An 8 mm cable and a 10 mm air hose leave a robot's wrist for its gripper, in a free loop of over a metre that winds round the wrist as the gripper turns ±300°. This part holds the start of that loop. It mounts on a flat pad on the motor's side, with two M6 screws 24 mm apart on a level line. From the midpoint of those screws, the lines must pass a rubber grommet for a 28 mm hole, about 110 mm forward, 119 mm up and 33 mm in over the motor, pointing up at 56°. A clip with an M5 screw is needed 70 mm back and 38 mm up. One per robot, 300 a year.

Everything except the grommet lies in the plane of the pad, so one flat web and a single bend are enough. I laser-cut it from 3 mm mild steel. The web is 175 × 96 mm and leans at 56°, which carries the lines up clear of the motor before they turn over into the loop.

At its upper end a 60 mm lip is bent square over the motor, with the 28 mm grommet hole in it. The width of 96 mm keeps the lip stiff against the swinging hose.

A rounded ear at the lower end reaches back to the clip. Its 6.4 mm hole takes a pressed-in M5 nut, since 3 mm of sheet holds too little thread. The edges are tumbled because hoses rub there, and then the part is painted.

The part in CadQuery (millimetres):

```python
"""Hose bracket.

The origin is the middle of the web's lower end, on the face away from the motor. X runs up the web's slant, Y up and back,
and Z toward the motor. The midpoint of the two M6 screws, on the pad's face, is at (19.3, 25.1, 3).
"""

import math
import cadquery as cq

RIGHT = (0, -1, 0)


def polar(radius, angle):
    return radius * math.cos(math.radians(angle)), radius * math.sin(math.radians(angle))


FLANGE_X = 220
CLEAR = {3: 3.4, 4: 4.5, 5: 5.5, 6: 6.6, 8: 9, 10: 11, 12: 13.5, 14: 15.5, 16: 17.5, 24: 25}
WRIST_MOTOR_SIDE = 130
CLINCH = {4: (5.4, 7.9), 5: (6.4, 8.7)}  # hole and outside of the clinch nuts
BRACKET_SLANT, BRACKET_LENGTH, BRACKET_WIDTH, BRACKET_T, BRACKET_LIP = 56, 175, 96, 3, 60
BRACKET_AT = (250, 52)  # the middle of its lower end, from the wrist pivot
BRACKET_SCREWS = [(FLANGE_X + 8, 82), (FLANGE_X + 32, 82)]

BRACKET_PLANE = cq.Plane(
    origin=(BRACKET_AT[0], WRIST_MOTOR_SIDE / 2 + 3 + BRACKET_T, BRACKET_AT[1]),
    xDir=(polar(1, BRACKET_SLANT)[0], 0, polar(1, BRACKET_SLANT)[1]),
    normal=RIGHT,
)
BRACKET_HOLES = [BRACKET_PLANE.toLocalCoords(cq.Vector(x, 0, z)).toTuple()[:2] for x, z in BRACKET_SCREWS]
GROMMET_D, GROMMET_Z = 28, 36
BRACKET_CLIP = (12, 104)  # on an ear that holds the lines out to the side, clear of the robot's arm behind the wrist


def bracket_ear():
    """The ear tapers from a radius of x + 4 at the web's middle to x round the clip; its left side is straight up x = 0."""
    x, y = BRACKET_CLIP
    tilt = 2 * math.degrees(math.atan2(4, y))  # of the right side's normal
    foot, top = polar(x + 4, tilt), polar(x, tilt)
    return (
        cq.Workplane("XY")
        .lineTo(x + 4 + foot[0], foot[1])
        .lineTo(x + top[0], y + top[1])
        .tangentArcPoint((0, y), relative=False)
        .close()
        .extrude(BRACKET_T)
    )


# web, square bend and lip
bracket = (
    cq.Workplane("XZ")
    .lineTo(BRACKET_LENGTH, 0)
    .tangentArcPoint((2 * BRACKET_T, 2 * BRACKET_T))
    .lineTo(BRACKET_LENGTH + 2 * BRACKET_T, BRACKET_LIP)
    .lineTo(BRACKET_LENGTH + BRACKET_T, BRACKET_LIP)
    .lineTo(BRACKET_LENGTH + BRACKET_T, 2 * BRACKET_T)
    .tangentArcPoint((-BRACKET_T, -BRACKET_T))
    .lineTo(0, BRACKET_T)
    .close()
    .extrude(BRACKET_WIDTH / 2, both=True)
    .union(bracket_ear())
)

# screw and clinch nut holes
bracket = bracket.cut(cq.Workplane("XY").pushPoints(BRACKET_HOLES).circle(CLEAR[6] / 2).extrude(BRACKET_T))
bracket = bracket.cut(cq.Workplane("XY").pushPoints([BRACKET_CLIP]).circle(CLINCH[5][0] / 2).extrude(BRACKET_T))

# grommet hole
bracket = bracket.cut(
    cq.Workplane("YZ", origin=(BRACKET_LENGTH, 0, GROMMET_Z)).circle(GROMMET_D / 2).extrude(10, both=True)
)

result = bracket
```
